We need the outermost strip of a router table, one for each long side, 240 a year. It closes the table between the last clamping track and the edge, and helps to hold that track down when a clamp pulls on it.

Datum: the track's outer side face, and the top of the bed's side beam, on which both lie. The track is 2840 long and 20 high. Its foot sticks out under your strip: 10 high at the side face, it slopes down at 45 degrees to 1.5 high at 8.5 out. The side beam is hollow steel with a 6 mm wall, flat to 94 out. A rail guard begins at 67 out; the table should end short of it.

Boards dragged across may load the strip with 2.7 kN/m². It sees wood dust, damp air and knocks, and nothing may stand above the track's top.

The strip has to stay flat in damp air and take knocks on a bare edge, so I saw it from 20 mm phenolic board, level with the track. It is 59.5 mm wide and 2840 mm long. With 0.5 mm of play at the track it ends 60 mm out, 7 mm short of the rail guard.

The inner lower edge carries the function. A 45 degree bevel, 9.5 x 9.5 mm, lies on the slope of the track's foot, so the strip's screws also press the track down. The outer edge stays square.

Eight M6 countersunk screws at 400 mm pitch run along the middle, into threads in the beam's wall. Their heads end level with the top, so boards slide over them. Full support by the beam makes the surface load harmless. Sawing and a drilling jig suit a plain strip; the section is the same along its whole length, so one bevel cut finishes it. The strip has no hand and fits either side, turned round.

The model, in CadQuery:

```python
"""Edge board. The origin is midway along its length and its full 59.5 width, at the height of the beam's top, with z up.
The bevelled edge faces -x; the track's outer side face lies at x = -30.25."""

import cadquery as cq

CLEARANCE = {3: 3.4, 4: 4.5, 5: 5.5, 6: 6.6, 8: 9, 10: 11}

TABLE_W = 1470
TABLE_T = 20
TABLE_L = 2840
TRACK_W = 30
TRACK_PITCH = 220
TRACK_COUNT = 7
TRACK_FOOT = (10, 10)
BOARD_GAP = 0.5
EDGE_BOARD_W = (TABLE_W - TRACK_W) / 2 - (TRACK_COUNT - 1) / 2 * TRACK_PITCH - BOARD_GAP
SCREW_D = 6


def board_edge(x):
    """The corners of a board's long edge, bevelled underneath to lie on a track's foot."""
    run = TRACK_FOOT[0] - BOARD_GAP
    return [(x + run, 0), (x, run * TRACK_FOOT[1] / TRACK_FOOT[0]), (x, TABLE_T)]


EDGE_BOARD_SECTION = [(EDGE_BOARD_W / 2, 0), (EDGE_BOARD_W / 2, TABLE_T), *board_edge(-EDGE_BOARD_W / 2)[::-1]]

result = (
    cq.Workplane("XZ")
    .polyline(EDGE_BOARD_SECTION)
    .close()
    .extrude(TABLE_L / 2, both=True)
    .faces(">Z")
    .workplane(origin=(0, 0, TABLE_T))
    .rarray(1, 400, 1, 8)
    .cskHole(CLEARANCE[SCREW_D], 2 * 1.12 * SCREW_D, 90)
)
```
